- Drives the hollow input shaft of a robot's forearm reducer.
- Mating pinion: 29 teeth, module 1.5, 20°, 16 mm wide, hardened. Centre distance 72 mm.
- Shaft: 56 mm, ground 0.06 mm oversize, with a key 8 mm wide that stands 2.1 mm above it. The wheel sits against a 64 mm collar and has 18 mm of shaft length.
- The gear room's bore is 106 mm.
- Peak torque 4.8 N·m, in both directions; speed up to 2,150 rpm.
- Play at the teeth shows at the robot's tool, so it must be small.
- Runs in grease. 60 a year.

The centre distance fixes the teeth: 2 × 72 / 1.5 − 29 = 67. Their tips reach 103.5 mm, which leaves 1.25 mm all round in the gear room.

Peak tooth force is only 4.8 / 0.050 = 96 N, so strength doesn't set the width. I make it 14 mm, 2 mm narrower than the pinion, so that contact stays full if either gear sits up to 1 mm off along its shaft.

The blank is turned from 16MnCr5, hobbed, broached for the key, and case-hardened to wear as well as its pinion. Hardening moves the bore and the teeth by a few hundredths of a millimetre, so both are ground afterwards: first the bore, which makes the press fit true, then the teeth, true to the bore. The teeth are thinned by only about 0.045 mm for backlash.

It is a plain disc without a hub. Between keyway and tooth root there are 18 mm of steel, and the bore's edges are chamfered for pressing on.

The model, in CadQuery:

```python
"""J4 wheel."""

import math
import cadquery as cq

KEY = {56: (8, 2.3)}
J4_MODULE = 1.5
J4_TEETH = (67, 29)
J4_WHEEL_S = (170, 184)
J4_HUB = 56
ARM_BACKLASH = 0.03


def polar(radius, angle):
    return radius * math.cos(math.radians(angle)), radius * math.sin(math.radians(angle))


def involute(angle):
    return math.tan(angle) - angle


def spur(module, teeth, backlash, width):
    """Involute teeth of 20 degrees, the first on +x."""
    pitch, pressure = module * teeth / 2, math.radians(20)
    base, root, tip = pitch * math.cos(pressure), pitch - 1.25 * module, pitch + module

    def half(r):
        return math.degrees((math.pi / 2 - backlash) / teeth + involute(pressure) - involute(math.acos(min(base / r, 1))))

    low = root + 0.4 * module
    flank = [(r, half(r)) for r in (low + (tip - low) * k / 6 for k in range(7))]
    foot = half(low) + math.degrees(0.2 * module / root)

    outline = cq.Workplane("XY").moveTo(*polar(root, -foot))
    for k in range(teeth):
        middle = 360 * k / teeth
        rising = [polar(r, middle - angle) for r, angle in flank]
        falling = [polar(r, middle + angle) for r, angle in reversed(flank)]
        if k:
            outline = outline.lineTo(*polar(root, middle - foot))
        outline = (
            outline.lineTo(*rising[0])
            .spline(rising[1:], includeCurrent=True)
            .threePointArc(polar(tip, middle), falling[0])
            .spline(falling[1:], includeCurrent=True)
            .lineTo(*polar(root, middle + foot))
        )
    return outline.close().extrude(width)


def keyed_gear(module, teeth, backlash, bore, width):
    """Its teeth stand on z = 0."""
    bore_cutter = (
        cq.Workplane("XZ")
        .polyline([(0, 0), (bore / 2 + 0.5, 0), (bore / 2, 0.5), (bore / 2, width - 0.5), (bore / 2 + 0.5, width), (0, width)])
        .close()
        .revolve(360, (0, 0), (0, 1))
    )
    key_width, key_depth = KEY[bore]
    keyway = cq.Workplane("XY").box(bore / 2 + key_depth, key_width, width, centered=(False, True, False))
    return spur(module, teeth, backlash, width).cut(bore_cutter).cut(keyway)


result = keyed_gear(J4_MODULE, J4_TEETH[0], ARM_BACKLASH, J4_HUB, J4_WHEEL_S[1] - J4_WHEEL_S[0])
```
